The thumb sticks of a toy's hand controller need a tip to push on. Each stick ends in a plain plastic stem, 5.4 mm across, whose top is 19.8 mm above the pivot and has a 3.6 mm hole. The stick leans 25 degrees on two axes at once. Around it, the controller's face lies 10.1 mm above the pivot out to a radius of 16.5 mm, and 10.5 mm beyond that; nothing may touch it in any corner.

Children's thumbs, sometimes wet, push it sideways and must not slip. It is fitted after the case is closed and has to stay on for good. Two per controller, 200,000 a year.

A thumb wants width, but the face below limits it. Leaning 25 degrees both ways tilts the stick by 34.8 degrees in all. With a rim 12.6 mm across that starts 17 mm above the pivot, the lowest point is 17 x cos 34.8° − 6.3 x sin 34.8° = 10.4 mm up. That clears the face by about 0.3 mm.

It is moulded in ABS and glued to the stem, since it never has to come off. The bore is 0.04 mm wider than the stem to leave room for the glue. A shoulder inside lands on the stem's top and sets the height.

A ring-shaped hollow underneath separates the sleeve from the rim, so the walls stay between about 0.9 and 1.6 mm and the top does not sink. For wet thumbs, ten flutes run down the rim, and two rings of twelve small points stand on the slightly dished top.

CAD program (CadQuery, mm):

```python
"""Stick knob. z = 0 is the foot of its sleeve, 16 mm above the stick's pivot; KNOB_ZS counts from the pivot."""

import math
import cadquery as cq

DRAFT = math.tan(math.radians(1))
STEM_D = 5.4
KNOB_D = 12.6
KNOB_ZS = (16, 21)
KNOB_HOLE = 3.6
GLUE_GAP = 0.04


def turned(profile):
    """A body of revolution about z from (radius, z) points."""
    return cq.Workplane("XZ").polyline(profile).close().revolve(360, (0, 0, 0), (0, 1, 0))


def peg(d, z0, z1):
    """A round boss or core pin, d across at z0 and drafted towards z1."""
    return turned([(0, z0), (d / 2, z0), (d / 2 - abs(z1 - z0) * DRAFT * 0.6, z1), (0, z1)])


def ring(body, radius, count, start=0):
    """Copies of a body, evenly spaced on a circle about z."""
    return cq.Workplane("XY").polarArray(radius, start, 360, count).eachpoint(body.val())


r, bore, high = KNOB_D / 2, (STEM_D + GLUE_GAP) / 2, KNOB_ZS[1] - KNOB_ZS[0]
knob = turned([(KNOB_HOLE / 2, high - 1.2), (bore, high - 1.2), (bore + 0.07, 0.4), (bore + 0.3, 0), (bore + 1.1, 0), (bore + 1.2, high - 1.4), (r - 1.4, high - 1.4), (r - 1.3, 1),
               (r, 1), (r - 0.06, high - 0.5), (r - 0.7, high + 0.2), (r - 1.6, high + 0.2), (KNOB_HOLE / 2 + 0.05, high - 0.1)])
knob = knob.cut(ring(peg(2, high + 1, 0), r + 0.6, 10))
knob = knob.union(ring(turned([(0, high - 0.4), (0.5, high - 0.4), (0.3, high + 0.4), (0, high + 0.4)]), 3.9, 12))
knob = knob.union(ring(turned([(0, high - 0.4), (0.4, high - 0.4), (0.25, high + 0.25), (0, high + 0.25)]), 2.7, 12, 15))

result = knob
```
